An eye is wanted to join the rod of a counterbalance cylinder to the crank pin of a robot's link arm. Take the pin's centre as datum, with x pointing away from the rod.

The rod is 50 mm in diameter. Its end face stands at x −85, and an M24 stud projects 35 mm from it. On the pin sits a spherical bearing, 75 mm outside, with its outer ring 28 mm wide. The fork round the eye is 56 mm wide inside, and the eye may tilt a little in it. The pull varies between 57 and 72 kN with every stroke and reaches 84 kN on hot days. It never reverses. Yearly need: 400.

The pull changes with each stroke for years, so I take 42CrMo4 and keep the stress low. The eye is milled from a block and blackened.

It is 40 mm thick, which leaves 8 mm on each side of the fork for tilt. Its outer radius of 55 mm leaves 17.5 mm beside the bearing: 84,000 / (2 × 17.5 × 40) = 60 MPa. A 60 mm wide neck runs back to the rod, blended with 20 mm radii where it meets the round.

The bearing goes in from one side against a 3 mm shoulder, and a circlip in a 78 mm groove holds it.

The M24 thread takes the stud's full 35 mm, about one and a half diameters. The point of its drill runs out into the bearing's bore, where the outer ring covers the opening.

CAD program (CadQuery, mm):

```python
"""Rod eye."""

import math
import cadquery as cq

PITCH = 3  # M24
EYE_BEARING = (50, 75, 50, 28, 66)  # ISO 12240-1, series W: bore, outside, widths of inner and outer ring, sphere
CLIP_THICKNESS, CLIP_GROOVE = 2.5, 78  # DIN 472, behind the outer ring
CLIP_PLAY = 0.15
K5 = 0.012
LEAD_IN = 0.8

EYE_R, EYE_WIDTH, EYE_NECK, EYE_SHANK, STUD_LENGTH = 55, 40, 60, 85, 70

# A round eye with a shank that reaches along x
neck_x = -math.sqrt(EYE_R**2 - (EYE_NECK / 2) ** 2)
eye = (
    cq.Workplane("XZ")
    .circle(EYE_R)
    .extrude(EYE_WIDTH / 2, both=True)
    .union(cq.Workplane("XY").box(EYE_SHANK, EYE_WIDTH, EYE_NECK).translate((-EYE_SHANK / 2, 0, 0)))
    .edges("|Y")
    .edges(cq.selectors.BoxSelector((neck_x - 1, -1, -EYE_NECK / 2 - 1), (neck_x + 1, 1, EYE_NECK / 2 + 1)))
    .fillet(20)
)

# Bearing seat with its clip groove, and the smaller bore behind the shoulder
face = EYE_WIDTH / 2
seat = EYE_BEARING[3] / 2
seat_r = (EYE_BEARING[1] - K5) / 2
back_r = (EYE_BEARING[4] + 3) / 2
groove_end = -seat - CLIP_THICKNESS - CLIP_PLAY
bore = (
    cq.Workplane("XY")
    .polyline(
        [
            (0, -face),
            (seat_r + LEAD_IN, -face),
            (seat_r, -face + LEAD_IN),
            (seat_r, groove_end),
            (CLIP_GROOVE / 2, groove_end),
            (CLIP_GROOVE / 2, -seat),
            (seat_r, -seat),
            (seat_r, seat),
            (back_r, seat),
            (back_r, face - LEAD_IN),
            (back_r + LEAD_IN, face),
            (0, face),
        ]
    )
    .close()
    .revolve(360, (0, 0, 0), (0, 1, 0))
)

# Tapped hole for the stud
tap_r = 24 / 2
drill_r = (24 - PITCH) / 2
thread = STUD_LENGTH / 2 + 1.5 * PITCH
depth = thread + 2 * PITCH
stud_hole = (
    cq.Workplane("XY")
    .polyline(
        [
            (-0.5, 0),
            (-0.5, tap_r),
            (thread, tap_r),
            (thread, drill_r),
            (depth, drill_r),
            (depth + 0.6 * drill_r, 0),
        ]
    )
    .close()
    .revolve(360, (0, 0, 0), (1, 0, 0))
    .translate((-EYE_SHANK, 0, 0))
)

result = eye.cut(bore).cut(stud_hole)
```
